An emergency weight falls out of a survey vehicle through a tube, and the tube needs a top to hang by. Use the tube's axis as datum.

The tube is aluminium, 135 mm outside with a 4 mm wall, and weighs 0.8 kg. In transport a pin across the tube, just under the 10 kg weight, catches it if the magnet lets go. Above your part lies a flat shelf 5 mm thick; below it, inside the tube, sits a holding magnet 80 mm across. Four M6 × 16 screws come down through the shelf into the magnet, 20 mm either side of the axis both ways. They need at least 6 mm of thread in the magnet. Its cable leaves upward on the axis, with a 23 mm plug already fitted.

A flat wall stands 75 mm from the axis on one side. The part must stay joined to the tube for good, flooded in salt water. Zinc anodes on the vehicle protect all wet aluminium that has metallic contact with them. We make ten vehicles a year, with one of these in each.

The magnet's screws already squeeze shelf and magnet together, so the simplest hanger is a disc clamped between them. It needs no fasteners of its own, and the magnet's and the weight's load passes straight through it; normally only the tube's 0.8 kg hangs on the disc. If the weight drops on to its transport pin, 10.8 kg hang there, or 106 N.

3 mm of aluminium 5052-H32 is enough for that and can be welded to the tube. From the magnet's edge to the tube's outside the 106 N have a lever of 27.5 mm: 106 × 27.5 / (2π × 40) = 11.6 N mm on each millimetre of that edge, and 11.6 × 6 / 3² = 8 MPa. Even where welding has softened it, the sheet yields only at about 65 MPa, which leaves eight times the load for the jolt. It leaves 16 - 5 - 3 = 8 mm of screw in the magnet, over the 6 required.

The disc is 147 mm across. That gives a 6 mm ledge round the tube for an outside fillet weld, and clears the wall by 1.5 mm. Four 6.6 mm holes pass the screws. The middle hole is 28 mm, so the cable's 23 mm plug goes through without being taken off.

It is laser-cut flat, with no further work before welding. The anodising follows once disc and tube are one piece. A land 3 mm wide round each screw hole is masked and stays bare: greased and clamped to the shelf's own bare lands, it joins disc and tube to the anodes.

The part in FreeCAD (millimetres):

```python
"""Chute cover. Welded on the chute, and clamped between shelf and magnet."""

import FreeCAD as App
import Part
from FreeCAD import Vector

CLEAR = {3: 3.4, 4: 4.5, 5: 5.5, 6: 6.6, 8: 9, 10: 11}  # ISO 273, medium


def corners(x, y, middle=0):
    return [(middle + i * x, j * y) for i in (-1, 1) for j in (-1, 1)]


SHELF_PATTERN = 20
GLAND_HOLE = 28
CHUTE_COVER_D = 147
CHUTE_COVER_T = 3

cover = Part.makeCylinder(CHUTE_COVER_D / 2, CHUTE_COVER_T)
holes = [Part.makeCylinder(GLAND_HOLE / 2, CHUTE_COVER_T)]
for x, y in corners(SHELF_PATTERN, SHELF_PATTERN):
    holes.append(Part.makeCylinder(CLEAR[6] / 2, CHUTE_COVER_T, Vector(x, y, 0)))

result = cover.cut(holes)
Part.show(result)
```
